Job: the foot under a floor rail girder, one about every metre. It must let the fitters set the rail's height and its sideways position, and then hold both.

It joins the underside of a flange 200 mm wide. Below it lies an anchored floor plate, 320 mm across the rail and 200 mm along it, nominally 10 mm lower. From the plate's centre, x across and y along the rail, the plate has M16 threads at (130, -50) and (-130, 50) for hold-down bolts, tightened to 50 N m.

The floor varies by 5 mm along the line, and the rail must shift 3 mm to either side. The gantry and the rail put up to 6 kN on one foot.

We need 1260 a year, for indoor use among metal dust.

Height and hold-down need separate screws: two push up, two pull down. The hold-downs are given on one diagonal, so I put two M16 jack threads on the other, at (130, 50) and (-130, -50). All four stay outside the flange, within reach of a spanner or hex key.

The hold-down holes are slots, 17.5 mm wide and 6 mm longer across the rail, which gives the 3 mm to either side.

At 50 N m each bolt pulls about 50 / (0.2 x 0.016) = 15.6 kN. With the rail's load, each jack carries about 19 kN. The opposed diagonals twist the foot by some 1.7 kN m. In a section of 160 x 20 mm that is about 87 MPa of shear, which S235 bears. The 20 mm also gives the jack screws more than a diameter of thread.

The piece is laser-cut from plate, 320 x 160 mm with 8 mm corners, tapped, and welded to the flange.

CAD program (build123d, mm):

```python
"""Rail foot."""

from build123d import *

UP = (0, 0, 1)
DOWN = (0, 0, -1)
RIGHT = (1, 0, 0)
BACK = (0, 1, 0)
CUT = Mode.SUBTRACT


def both(half, middle=0):
    return middle - half, middle + half


CLEAR = {4: 4.5, 5: 5.5, 6: 6.6, 8: 9, 10: 11, 12: 13.5, 16: 17.5}  # ISO 273 medium
FOOT = (320, 160, 20)
TIE_BOLTS, JACK_SCREWS, GAUGE_SHIFT = [(130, -50, 0), (-130, 50, 0)], [(130, 50, 0), (-130, -50, 0)], 6  # tie bolts tightened to 50 N m


def spots(points, out):
    return [Plane(point, z_dir=out).location for point in points]


def bore(d, points, out, depth):
    with Locations(spots(points, out)):
        Cylinder(d / 2, depth, align=(Align.CENTER, Align.CENTER, Align.MAX), mode=CUT)


def across(axis, at):
    """The sketch plane square to an axis; its own axes are the other two, in order."""
    return {"x": Plane.YZ.offset(at), "y": Plane.XZ.offset(-at), "z": Plane.XY.offset(at)}[axis]


def pull(sketch, axis, span, mode=Mode.ADD):
    extrude(across(axis, span[0]) * sketch.sketch, span[1] - span[0], dir={"x": RIGHT, "y": BACK, "z": UP}[axis], mode=mode)


def round_off(sketch, points, radius):
    fillet([sketch.vertices().sort_by_distance((*point, 0))[0] for point in points], radius)


def prism(outline, axis, span, radius=0, rounded=None, mode=Mode.ADD):
    """An extruded outline, with all its corners or those in rounded filleted."""
    with BuildSketch() as section:
        Polygon(*outline, align=None)
        if radius:
            round_off(section, rounded or outline, radius)
    pull(section, axis, span, mode)


def window(u, v, axis, span, radius=8, mode=CUT):
    prism([(u[0], v[0]), (u[1], v[0]), (u[1], v[1]), (u[0], v[1])], axis, span, radius, mode=mode)


with BuildPart() as foot:
    window(both(FOOT[0] / 2), both(FOOT[1] / 2), "z", (0, FOOT[2]), mode=Mode.ADD)
    with BuildSketch():
        with Locations(TIE_BOLTS):
            SlotCenterToCenter(GAUGE_SHIFT, CLEAR[16])
    extrude(amount=FOOT[2], mode=CUT)
    bore(16, JACK_SCREWS, DOWN, FOOT[2])

result = foot.part
```
